Each hip drive has an arm that is screwed to the pelvis frame. On the arm's outer face a wiring slot is open, and a connector in it needs backing. This part closes the face and takes the screw heads.

Datum: the hip's axis, with heights from the arm's outer face.
- The arm is 48 mm wide and ends at 144 mm with 6 mm corners. A separate drive cover ends at 77 mm.
- Slot: 110 to 141 mm, 18 mm wide.
- The connector, 25 x 10 x 8.5 mm, lies in the slot at 123 mm, level with the face, and is taped to this part.
- Four M5 screws at 112 and 134 mm, 16 mm to each side, run through the 18 mm arm into threads 10 mm deep. Each clamps with 5 kN.
- Dowels between arm and frame carry the joint's 82 N m, so this part sees clamping only.
- Patients and staff brush against it. 200 a year.

The plate is a clamping pad and a cover in one. It runs from 77.5 to 144 mm, in the arm's width and with its corners, so slot and connector are backed by a flat face.

It is 13 mm thick. A recess 4 mm deep gathers the four screw heads; they are 5 mm high, so they still stand 1 mm above its rim. The 9 mm left under them lets M5 x 35 screws reach 8 mm into the frame. Each head presses 5 kN on 33 mm², about 150 MPa, which 6061 takes.

No screw passes near the drive cover, so that end is hollowed from below to a 3 mm roof, which saves about 24 g.

Pockets on both faces make it a milled part. The outer edge has a 1 mm bevel for hands and clothes, and the plate is anodised.

CAD program (build123d, mm):

```python
"""Hip plate. Closes the outside of the hip's arm; the four screws to the pelvis lie in its recess.

x runs along the arm from the hip's axis, z outward; the arm's outer face is at z = 43.
"""

import math
from build123d import *

CLEAR = {2: 2.4, 2.5: 2.9, 3: 3.4, 4: 4.5, 5: 5.5, 6: 6.6, 8: 9}
EDGE = 1
ARM_W = 48
ARM_L = 144
ARM_Z = 43
ARM_CORNER = 6
LAP_X, LAP_SCREWS = 77.5, [(x, y) for x in (112, 134) for y in (-16, 16)]
PLATE_Z = 56  # outer face of the plate that laps the arm
HIGH = (Align.CENTER, Align.CENTER, Align.MAX)


def sin(degrees):
    return math.sin(math.radians(degrees))


def cos(degrees):
    return math.cos(math.radians(degrees))


def outline(*corners):
    """A face from corners (x, y) or (x, y, radius)."""
    points, runs = [Vector(c[0], c[1]) for c in corners], []
    for k, corner in enumerate(corners):
        p, radius = points[k], corner[2] if len(corner) > 2 else 0
        a, b = (points[k - 1] - p).normalized(), (points[(k + 1) % len(points)] - p).normalized()
        half = a.get_angle(b) / 2
        back = radius * cos(half) / sin(half)
        runs.append((p + a * back, p + (a + b).normalized() * (radius / sin(half) - radius), p + b * back) if radius else (p,))
    edges = []
    for run, following in zip(runs, runs[1:] + runs[:1]):
        edges += [Edge.make_three_point_arc(*run)] if len(run) > 1 else []
        edges += [Edge.make_line(run[-1], following[0])] if (run[-1] - following[0]).length > 1e-6 else []
    face = Face(Wire(edges))
    return face if face.normal_at().Z > 0 else -face


def oblong(x0, x1, y0, y1, radius=0):
    return outline((x0, y0, radius), (x1, y0, radius), (x1, y1, radius), (x0, y1, radius))


def slab(face, z0, z1, mode=Mode.ADD, plane=Plane.XY):
    extrude(plane.offset(z0).location * face, amount=z1 - z0, dir=plane.z_dir, mode=mode)


def pocket(face, z0, z1, plane=Plane.XY):
    slab(face, z0, z1, Mode.SUBTRACT, plane)


def mouths(points, level, way, plane=Plane.XY):
    """Places at points of a plane's level, whose z looks out of the work: along the plane's z (way 1) or against it."""
    return [plane.location * Location((x, y, level), (0 if way > 0 else 180, 0, 0)) for x, y in points]


def drill(places, diameter, depth):
    with Locations(*places):
        Cylinder(diameter / 2, depth, align=HIGH, mode=Mode.SUBTRACT)


def arm_end(x0, corner=0, x1=ARM_L, end=ARM_CORNER):
    return outline((x0, -ARM_W / 2, corner), (x1, -ARM_W / 2, end), (x1, ARM_W / 2, end), (x0, ARM_W / 2, corner))


with BuildPart() as plate:
    slab(arm_end(LAP_X, 3), ARM_Z, PLATE_Z)
    chamfer(plate.edges().group_by(Axis.Z)[-1], EDGE)
    pocket(oblong(LAP_SCREWS[0][0] - 6, LAP_SCREWS[-1][0] + 6, -21, 21, 5), PLATE_Z - 4, PLATE_Z)
    pocket(oblong(LAP_X + 3, LAP_SCREWS[0][0] - 9, -20, 20, 5), ARM_Z, PLATE_Z - 3)
    drill(mouths(LAP_SCREWS, PLATE_Z - 4, 1), CLEAR[5], PLATE_Z - 4 - ARM_Z)

result = plate.part
```
